When an operator starts a new coil in a progressive die, he presses this part with one finger to move an upright 6 mm hardened pin 10 mm forward into the strip's path. Measured from the die block's rear face, it slides in a 12.2 mm bore, 105 mm deep, whose axis is 12 mm below the block's top; the pin's axis is 84 mm in at rest, and the pin goes in from above, down to 16 mm below the top, through a slot whose ends stop it both ways. A return spring, 13 mm inside and 15 mm outside, stands round the part behind the rear face, 35 mm long when free, 25 mm at rest and with a rate of 0.7 N/mm; the shop is oily, and we need 12 parts a year.

The finger works against little: pressed in, the spring is 15 mm long and pushes with (35 - 15) x 0.7 = 14 N. Unhardened C45 is enough, turned in one piece with its button and then cross-reamed.

- **Stem:** 12 mm in diameter, which leaves 0.1 mm a side in the bore. It is 118 mm long up to the button: 25 for the spring, 84 to the pin and 9 beyond it. Pressed in, its tip stops 2 mm short of the bore's end, so the slot sets the travel.
- **Pin hole:** 6 mm, reamed for a press fit, with 3 mm of steel on either side. The pin sits 10 mm deep in the stem and also keeps it from coming out, so no other retainer is needed.
- **Button:** 20 mm across and 6 mm thick. It reaches 2.5 mm past the spring all round, so the whole end coil has a seat.
- **Tip:** a 1 mm chamfer leads it into the bore.

CAD program (CadQuery, mm):

```python
"""Start plunger, drawn upright with its button on top; z = 0 is its tip, which at rest lies 93 mm in from the die block's rear face."""

import cadquery as cq

CUT_W = 290
START_D = 6
START_Y = 61
PLUNGER_D = 12
PLUNGER_TIP = 9
BUTTON_D = 20
BUTTON_T = 6
START_SPRING = dict(wire=1, outer=15, active_coils=5, free_length=35, fitted_length=25)
PLUNGER_L = CUT_W / 2 - START_Y + PLUNGER_TIP + START_SPRING["fitted_length"]


r, button, top = PLUNGER_D / 2, BUTTON_D / 2, PLUNGER_L + BUTTON_T
part = (
    cq.Workplane("XZ")
    .polyline([(0, 0), (r - 1, 0), (r, 1), (r, PLUNGER_L), (button, PLUNGER_L), (button, top - 1), (button - 1, top), (0, top)])
    .close()
    .revolve(360, (0, 0), (0, 1))
)
hole = cq.Workplane("XZ", origin=(0, 0, PLUNGER_TIP)).circle(START_D / 2).extrude(PLUNGER_D, both=True)

result = part.cut(hole)
```
